Design the lid that closes a small air-filter housing and takes the customer's gas line or drying tube. Heights are from the bottle cap's top face.

The housing is V-0 polypropylene. Its cup has its rim at 34.5 and narrows from 17.7 mm across there to 17.5 at 33.5. There it steps to 17.1 at 33.3 and narrows slowly below. Inside stands a wall 14.6 mm across with its top at 32.6, round a filter disc of 13 x 0.5 mm that lies at 32.2 over an 11.4 mm chamber. The lid must hold the filter down and never come off.

On top: a female Luer lock to ISO 80369-7. Below that, a 1.2 mm plate with its underside at 37.3 clips on from the side by an open eye, 5.8 mm with a 5.35 throat. It must swivel freely and stay level.

V-0, 5 to 40 °C, 300 ml/min of air, 5,000 a year.

Welding gives a joint that never comes off, so the lid is the housing's own material, V-0 polypropylene, injection moulded. Its 17.4 mm body overlaps the 17.1 mm step by 0.15 mm a side over 1 mm of height. Ultrasound melts that overlap, and the lid sinks until it meets the inner wall at 32.6 mm. The 0.5 mm filter is then held in 0.4 mm. A skirt below the joint reaches down round the wall and guides the lid in.

The Luer mouth is 4.29 mm, with a 6% taper 9.2 mm deep, and two lugs span 7.78 mm. One pin forms the cone, so it has no seam.

At the hub's foot a groove 5.6 mm across and 1.35 mm high takes the plate. That leaves 0.2 mm of play in the eye and 0.15 mm in height, while the throat is 0.25 mm too narrow to slip off. Lugs and groove need two slides in the mould.

The part in build123d (millimetres):

```python
"""Valve lid."""

from build123d import *

CUP_H = 34.5
LID_D, SHEAR_D, SHEAR_Z, SHEAR_L, SKIRT_Z = 17.4, 17.1, 33.3, 1, 31.2
FILTER_T = 0.5
FILTER_SQUEEZE = 0.1
FILTER_Z = 32.2
CHAMBER_D = 11.4
WALL_D = 14.6
WALL_TOP = FILTER_Z + FILTER_T - FILTER_SQUEEZE  # the rim round the filter centres it and stops the lid
LID_TOP_D, LID_TOP, LID_T = 14.4, 37.3, 1.2
HUB_D, HUB_TOP, LUER_D, LUER_TAPER = 6.4, 45.3, 4.29, 0.06  # female Luer lock, ISO 80369-7
LUG_D, LUG_Z, LUG_LEAD = 7.78, 44.1, 12
SWIVEL_D, SWIVEL_H = 5.6, 1.35  # a groove at the hub's foot keeps the clipped-on plate level


def luer_lug():
    """One lug of the Luer lock, on +X; its ends fade into the hub."""
    with BuildPart() as lug:
        with BuildSketch(Plane.XZ):
            Polygon((HUB_D / 2 - 0.5, -1.1), (LUG_D / 2, -0.15), (LUG_D / 2, 0.15), (HUB_D / 2 - 0.5, 0.6), align=None)
        revolve(axis=Axis.Z)
        with BuildSketch():
            Ellipse(LUG_D / 2 + 0.25, HUB_D / 2 - 0.25)
            split(bisect_by=Plane.YZ)
        extrude(amount=2, both=True, mode=Mode.INTERSECT)
    return lug.part


ceiling = LID_TOP - LID_T
with BuildPart() as lid:
    with BuildSketch(Plane.XZ) as section:
        Polygon((LUER_D / 2, HUB_TOP), (HUB_D / 2, HUB_TOP), (HUB_D / 2, LID_TOP + SWIVEL_H), (SWIVEL_D / 2, LID_TOP + SWIVEL_H),
                (SWIVEL_D / 2, LID_TOP), (LID_TOP_D / 2, LID_TOP - 0.1),
                (LID_D / 2, CUP_H - 0.2), (LID_D / 2, SHEAR_Z - SHEAR_L), (SHEAR_D / 2 - 0.1, SHEAR_Z - SHEAR_L),
                (SHEAR_D / 2 - 0.2, SKIRT_Z), (WALL_D / 2 + 0.3, SKIRT_Z), (WALL_D / 2 + 0.1, WALL_TOP), (CHAMBER_D / 2 + 0.1, WALL_TOP),
                (CHAMBER_D / 2, ceiling), ((LUER_D - LUER_TAPER * (HUB_TOP - ceiling)) / 2, ceiling), align=None)
        fillet(section.vertices().sort_by_distance((CHAMBER_D / 2, ceiling))[0], 0.6)
    revolve(axis=Axis.Z)
    with Locations(*[Rot(0, 0, a) * Pos(0, 0, LUG_Z) * Rot(LUG_LEAD, 0, 0) for a in (0, 180)]):
        add(luer_lug())

result = lid.part
```
